This shaft carries one side of a clinostat's turning frame in its bearing, and a gear runs on it at up to 233 rpm. It is fixed to the frame's side plate, whose inner face is the datum: the plate is 7 mm thick, with a 15 H7 bore and four M3 threads on a Ø24 circle at 45° to the frame's length.

Outward from the datum, a stack of bearing inner rings and spacers of bore 12 lies from 25.5 to 56 mm. An M5 screw with a 15 mm washer closes it, and for service the stack must slide off by hand. The support bearing's centre, at 52 mm, carries up to 160 N, the gear's tooth force included. Inside the frame, 8 mm is free before the moving table. Make 60 a year, for air at 37 °C and 95 % humidity.

Damp air and ground bearing bores point to a stainless shaft; 303 turns well. Pilot and journal are turned in one chucking, so that the gear runs true to the frame.

A flange Ø34 × 3 lies inside the frame and takes four countersunk M3 screws, well within the 8 mm free. The pilot, 0.02 mm under 15, fills the plate's bore and runs on to 25.5 mm, where it forms the shoulder for the first inner ring.

The journal is 11.985 mm, to 0.005 mm either way. The bore of a 12 mm bearing may be as small as 11.992 mm: on a journal of 11.995 mm such a ring would sit 0.003 mm tight and not slide off by hand, while here it keeps at least 0.002 mm of play. The journal ends at 55.5 mm, 0.5 short of the stack, so the washer presses on the rings and not on the shaft. The end is tapped M5, 12 deep.

At the shoulder, 160 N acts 26.5 mm away: 4240 N·mm over 170 mm³ is 25 MPa. The bearing bore sets the diameter, not strength.

The part in CadQuery (millimetres):

```python
"""Idle stub. Its flange bears on the inside of the frame at z = 0; the free gear runs on it."""

import math
import cadquery as cq

BREAK = 0.4  # lead-in of seats and journals
GEAR_FACE = 7
WINDOW_X = 113
SIDE_T = 7
SIDE_OUT = WINDOW_X + SIDE_T
HUB_RING_D = 34
HUB_RING_T = 3
IDLE_PCD, IDLE_ANGLES, IDLE_PILOT_D = 24, (45, 135, 225, 315), 15
RING_BACK = 17
SLOT_DEPTH = 4
SHAFT_LIFT = 12  # of a transfer shaft over its slot's floor
SIDE_SHAFT_X = SIDE_OUT - SLOT_DEPTH + SHAFT_LIFT
FREE_NOSE = 8
FREE_LIP = 1.5
FREE_HUB_L = 4
FREE_BACK_X = SIDE_SHAFT_X + RING_BACK + FREE_HUB_L + GEAR_FACE
IDLE_BEARING_X, STUB_NIP = 161, 0.5  # the stub ends short of the bearing, so that its screw clamps all three inner rings
B6001 = (12, 28, 8)
SLIDE = 0.015  # a journal's play, to 0.005 either way: a bearing's bore may be 0.008 under size
EASY = 0.02
PITCH = {2.5: 0.45, 3: 0.5, 4: 0.7, 5: 0.8}
CLEAR = {2.5: 2.9, 3: 3.4, 4: 4.5, 5: 5.5}
SUNK_HEAD = 2.24  # ISO 10642, times the thread's diameter
POINT = math.tan(math.radians(31))  # height of a drill's point over its radius


def polar(r, angle, about=(0, 0)):
    return about[0] + r * math.cos(math.radians(angle)), about[1] + r * math.sin(math.radians(angle))


def circle_of(d, angles, about=(0, 0)):
    return [polar(d / 2, a, about) for a in angles]


def tapped(d, depth, z):
    """A blind thread down from z, drilled three pitches deeper."""
    core, floor = round(d - PITCH[d], 2), -depth - 3 * PITCH[d]
    return (
        cq.Workplane("XZ", origin=(0, 0, z))
        .polyline([(0, 0), (d / 2, 0), (d / 2, -depth), (core / 2, -depth), (core / 2, floor), (0, floor - POINT * core / 2)])
        .close()
        .revolve(360, (0, 0, 0), (0, 1, 0))
    )


FREE_L = FREE_NOSE + FREE_HUB_L + GEAR_FACE
FREE_SHOULDER_X = FREE_BACK_X - FREE_L + FREE_LIP
IDLE_END_X = IDLE_BEARING_X + B6001[2]
STUB_THREAD, STUB_THREAD_L = 5, 12

shoulder, end, journal = FREE_SHOULDER_X - WINDOW_X, IDLE_END_X - STUB_NIP - WINDOW_X, B6001[0] - SLIDE  # every bearing slides off by hand
stub = (
    cq.Workplane("XY", origin=(0, 0, -HUB_RING_T))
    .circle(HUB_RING_D / 2)
    .extrude(HUB_RING_T)
    .faces("<Z").edges().chamfer(BREAK)
    .faces(">Z").workplane()
    .circle((IDLE_PILOT_D - EASY) / 2)
    .extrude(shoulder)
    .faces(">Z").edges().chamfer(BREAK)
    .faces(">Z").workplane()
    .circle(journal / 2)
    .extrude(end - shoulder)
    .faces(">Z").edges().chamfer(BREAK)
    .cut(tapped(STUB_THREAD, STUB_THREAD_L, end))
    .faces("<Z").workplane(origin=(0, 0, -HUB_RING_T))
    .pushPoints(circle_of(IDLE_PCD, IDLE_ANGLES))
    .cskHole(CLEAR[3], SUNK_HEAD * 3, 90)
)

result = stub
```
